Each side of a pallet truck's head is closed on top by a panel that slopes outward at 4 degrees and lets a loudspeaker be heard. The panel fills the space inside a sheet cover: its free inner edge is 162 mm from the truck's centreline, the cover's side wall is at 298.5 mm and its rear wall 1.5 mm ahead of the fork heel. The front wall starts 257 mm ahead at the inner edge and runs back at 24 degrees. The cover's folds have an inside radius of 3 mm. Under the panel sits a waterproof speaker, 57 mm across with a flat rim 3.5 mm wide, centred 50 mm from the inner edge and 162 mm ahead of the heel. A separate rib stiffens the inner edge. The left and right panels should be one part; 600 a year.

The cover fixes the outline, so what remains is the sheet, the gap and the grille. I take 1.5 mm DC01, the cover's own gauge, so the two weld evenly and can be ground flush and coated together.

The edges stay 0.15 mm off the cover's walls: close enough to weld without filler gaps, loose enough to drop in. The two outer corners have a 3 mm radius to follow the folds.

The grille is cut in the same laser run: 37 holes of 3 mm, one in the middle and rings of 6, 12 and 18 at 7.5 mm steps. It ends 24 mm from its centre, inside the speaker's rim, which starts at 25 mm. The rim therefore has plain sheet all round to be glued to.

The panel has no folds or countersinks, so turned over it fits the other side.

The part in build123d (millimetres):

```python
"""Wing lid, the panel over one side of the head. Its origin lies at the fork heel, in line with its inner edge and in the middle of the sheet; turned over, it is the other side's."""

import math
from build123d import *

HEAD_W = 600
HEAD_L = 260
FRONT_W = 320
CORNER_ANGLE, WING_SLOPE, WING_X = 24, 4, 162
COVER_T = 1.5
COVER_R = 3
SPEAKER_X = 212
SPEAKER_Y = -162
GRILLE_HOLE, GRILLE_PITCH, GRILLE_RINGS = 3, 7.5, 3
CUT = Mode.SUBTRACT


def outline(inset, front_inset=None):
    """The left half of the head's plan, so far inside the cover's face: the front corner, then the side corner."""
    a = math.radians(CORNER_ANGLE)
    x, y = FRONT_W / 2 - inset * math.sin(a), -HEAD_L + inset * math.cos(a)
    front, side = -HEAD_L + (inset if front_inset is None else front_inset), HEAD_W / 2 - inset
    return (x + (front - y) / math.tan(a), front), (side, y + (side - x) * math.tan(a))


inset = COVER_T + 0.15
front, corner = outline(inset)
start = front[1] + (WING_X - front[0]) * math.tan(math.radians(CORNER_ANGLE))
width = (corner[0] - WING_X) / math.cos(math.radians(WING_SLOPE))
with BuildPart() as lid:
    with BuildSketch() as plan:
        Polygon((0, start), (width, corner[1]), (width, -inset), (0, -inset), align=None)
        fillet(plan.vertices().group_by(Axis.X)[-1], COVER_R)
        with Locations((SPEAKER_X - WING_X, SPEAKER_Y)):
            Circle(GRILLE_HOLE / 2, mode=CUT)
            for k in range(1, GRILLE_RINGS + 1):
                with PolarLocations(k * GRILLE_PITCH, 6 * k):
                    Circle(GRILLE_HOLE / 2, mode=CUT)
    extrude(amount=COVER_T / 2, both=True)

result = lid.part
```
